- Fixed in the foot of a robot's lower arm, it steadies the crank that turns beside it.
- Datum: the seat inside the arm's hub; distances run toward the crank.
- Hub: 70 H7 bores from 0 to 46 and 94 to 140 mm. Six M8 threads on a 94 mm circle in a 124 mm seat.
- Free depth in front of the seat: 27 mm, then gears.
- Crank: a 50 × 80 × 8 seal at 146 mm and a spherical roller bearing, 50 × 90 × 23, from 155 to 178 mm. Beyond 182 mm there is a 60 mm hole.
- The shaft goes in blind through seal and bearing, and must float endwise in the bearing.
- Load: up to about 80 kN at the bearing.
- It runs in gear grease. One per robot, 800 a year.

The load acts on an overhung end. At the step beside the hub the lever to the bearing's middle is 24.5 mm, so 80 kN makes 2.0 kN m and 160 MPa in the 50 mm journal. But a root of only 0.4 mm radius, as the tool's nose leaves it, would in fatigue raise that about 3.2 times, to some 510 MPa, and heat-treated 42CrMo4 of this size bears only about 320 MPa of reversing load. The shaft could crack there. So the step's root has a 4 mm radius: the factor falls to about 1.7 and the stress to some 270 MPa, and the radius runs out at 146 mm, short of the seal's lip. All of the shape is turned from one bar.

A 70 mm body fills both hub bores. Its shoulder ends at 142 mm, 4 mm short of the crank's seal, so the crank can shift sideways without touching it. The journal is turned to slide in the bearing and runs on to 180 mm, past the inner ring.

The end tapers at 20° to 46.4 mm, so that it finds seal and bearing without cutting the lip. It stops at 186 mm, inside the 60 mm hole.

A flange of 118 × 14 mm with six 9 mm holes holds the shaft and leaves room for screw heads before the gears.

CAD program (OpenSCAD, mm):

```openscad
// Support shaft. z runs toward the crank, and the seat inside the arm's hub lies at z = -84.

$fn = 180;
eps = 0.01;

CLEARANCE = 9;  // for M8

SLIP = 0.04;  // off a shaft or spigot that slides into its bore
JOURNAL = 0.01;  // between a bearing's ring and a seat on which it slides: g6 on a shaft, G7 in a housing
CRANK_BEARING_BORE = 50;
CRANK_BEARING_WIDTH = 23;
CRANK_SEAL_WIDTH = 8;
HUB_FLOOR = -84;
CRANK_HUB_Y = 62;
CRANK_BEARING_Y = CRANK_HUB_Y + CRANK_SEAL_WIDTH + 1;

chamfer = 0.8;
root = 0.4;  // as the tool's nose leaves it

SUPPORT_SCREWS_CIRCLE = 94;
SUPPORT_SCREWS_COUNT = 6;
SUPPORT_ROOT = 4;  // radius at the journal's shoulder, against fatigue; it runs out short of the seal's lip
SUPPORT_JOURNAL_END = CRANK_BEARING_Y + CRANK_BEARING_WIDTH + 2;

flange = 14;
start = HUB_FLOOR - flange;
shoulder = CRANK_HUB_Y - 4;
taper_end = SUPPORT_JOURNAL_END + 5;
end = SUPPORT_JOURNAL_END + 6;

flange_r = 118 / 2;
seat_r = (70 - SLIP) / 2;
journal_r = (CRANK_BEARING_BORE - JOURNAL) / 2;
tip_r = 46.4 / 2;

// The arc of radius r that rounds corner b on the way from a to c.
function arc(a, b, c, r) =
    let (
        p = b - a,
        q = c - b,
        heading = atan2(p.y, p.x),
        turn = atan2(cross(p, q), p * q),
        side = sign(turn),
        centre = b - p / norm(p) * r * tan(abs(turn) / 2)
                   + side * r * [-sin(heading), cos(heading)],
        steps = ceil(abs(turn) / 5)
    )
    [for (k = [0 : steps])
        let (angle = heading - 90 * side + turn * k / steps)
        centre + r * [cos(angle), sin(angle)]];

// A face through [x, y, corner radius] corners.
module rounded_polygon(corners) {
    n = len(corners);
    xy = [for (p = corners) [p.x, p.y]];
    polygon([
        for (i = [0 : n - 1])
            each corners[i][2] > 0
                ? arc(xy[(i + n - 1) % n], xy[i], xy[(i + 1) % n], corners[i][2])
                : [xy[i]]
    ]);
}

module blank() {
    rotate_extrude()
        rounded_polygon([
            [0, start, 0],
            [flange_r - chamfer, start, 0],
            [flange_r, start + chamfer, 0],
            [flange_r, HUB_FLOOR - chamfer, 0],
            [flange_r - chamfer, HUB_FLOOR, 0],
            [seat_r, HUB_FLOOR, root],
            [seat_r, shoulder - chamfer, 0],
            [seat_r - chamfer, shoulder, 0],
            [journal_r, shoulder, SUPPORT_ROOT],
            [journal_r, SUPPORT_JOURNAL_END, root],
            [tip_r, taper_end, root],
            [tip_r, end - chamfer, 0],
            [tip_r - chamfer, end, 0],
            [0, end, 0]
        ]);
}

module screws() {
    for (k = [0 : SUPPORT_SCREWS_COUNT - 1])
        rotate([0, 0, 360 * k / SUPPORT_SCREWS_COUNT])
            translate([SUPPORT_SCREWS_CIRCLE / 2, 0, start - eps])
                cylinder(d = CLEARANCE, h = flange + 1 + eps);
}

difference() {
    blank();
    screws();
}
```
